One flank of a driverless tractor's welded frame needs a wall that ties floor, cross walls and top together and carries the covers; 60 are needed a year. Measured back from the front cover's face and up from the ground, it meets walls at 190–198, 720–728, 1,102–1,110 and 1,480–1,490, a floor at 82–90, a shelf at 196–202 and a top plate's underside at 590. Covers fasten to its outer face with M6 screws at 220, 290, 684, 1,078, 1,160 and 1,440, each at heights of 300 and 565, and hands must reach all three bays behind them. Air slots in the cover span 810–1,015 at heights of 335–505. A bumper moves under the frame as far back as 557, with its top at 80. A 25 mm wheel pin at 1,380, height 89, is reamed and drifted through this wall. The tractor weighs 800 kg on a 940 mm wheelbase.

The wall is a flat plate, so I cut it by laser from 6 mm S235, which welds to every neighbour. Six millimetres also gives the M6 cover screws six turns of thread, with no nuts behind.

Its lower edge runs at 82 over the bumper, then steps down to 40 behind it for depth. The rear end stops at 1,484, so 6 mm of the tail wall's edge stays bare for a weld.

Three windows, 215 high with 30 mm corners, open the bays. The middle one, 775 to 1,050, clears the whole field of air slots. All stay 25 mm from the screw rows.

If all 800 kg stood at mid-wheelbase, each flank would carry 7,850 × 0.94 / 4 / 2 = 922 Nm. The 285 mm strip under the middle window alone takes that at 11 MPa.

A 40 mm hole in line with the wheel pin passes the reamer and the drift.

The model, in FreeCAD:

```python
"""Side plate, lying flat: x runs back from the front cover's face, y is the height above the ground, and z the thickness."""

import FreeCAD as App
import Part
from FreeCAD import Vector

panel_screw_z = (300, 565)
flank_screw_y, side_screw_y, rear_screw_y = (220,), (290, 684, 1078), (1160, 1440)
side_thick = 6
floor_z = 82
top_z = 590
nose_y = 190
tail_y = 1480
side_low, side_step_y = 40, 590
opening_radius = 30
side_openings, side_opening_z = ((320, 650), (775, 1050), (1190, 1410)), (325, 540)
rear_y = 1380
rear_d = 178
pin_access = 40
rear_z = rear_d / 2
side_screws = [(y, z) for y in flank_screw_y + side_screw_y + rear_screw_y for z in panel_screw_z]


def outline(corners):
    """A plate with (x, y) or (x, y, radius) corners."""
    points = [Vector(corner[0], corner[1], 0) for corner in corners]
    solid = Part.Face(Part.makePolygon(points + points[:1])).extrude(Vector(0, 0, side_thick))
    for x, y, *radius in corners:
        if radius:
            middle = Vector(x, y, side_thick / 2)
            edges = [e for e in solid.Edges if e.CenterOfMass.distanceToPoint(middle) < 0.01]
            solid = solid.makeFillet(radius[0], edges)
    return solid


def holes(points, d):
    """Cutters for round holes."""
    return [Part.makeCylinder(d / 2, side_thick, Vector(x, y, 0)) for x, y in points]


def window(x0, y0, x1, y1, radius=opening_radius):
    """The cutter for a rounded opening."""
    box = Part.makeBox(x1 - x0, y1 - y0, side_thick, Vector(x0, y0, 0))
    return box.makeFillet(radius, [e for e in box.Edges if e.BoundBox.ZLength > side_thick / 2])


plate = outline([(nose_y, floor_z), (side_step_y, floor_z, 20), (side_step_y + floor_z - side_low, side_low, 20), (tail_y + 4, side_low), (tail_y + 4, top_z), (nose_y, top_z)])
cutters = [window(front, side_opening_z[0], back, side_opening_z[1]) for front, back in side_openings]
cutters += holes(side_screws, 6)
cutters += holes([(rear_y, rear_z)], pin_access)  # for the reamer, and for a drift on the wheel's pin

result = plate.cut(cutters)
Part.show(result)
```
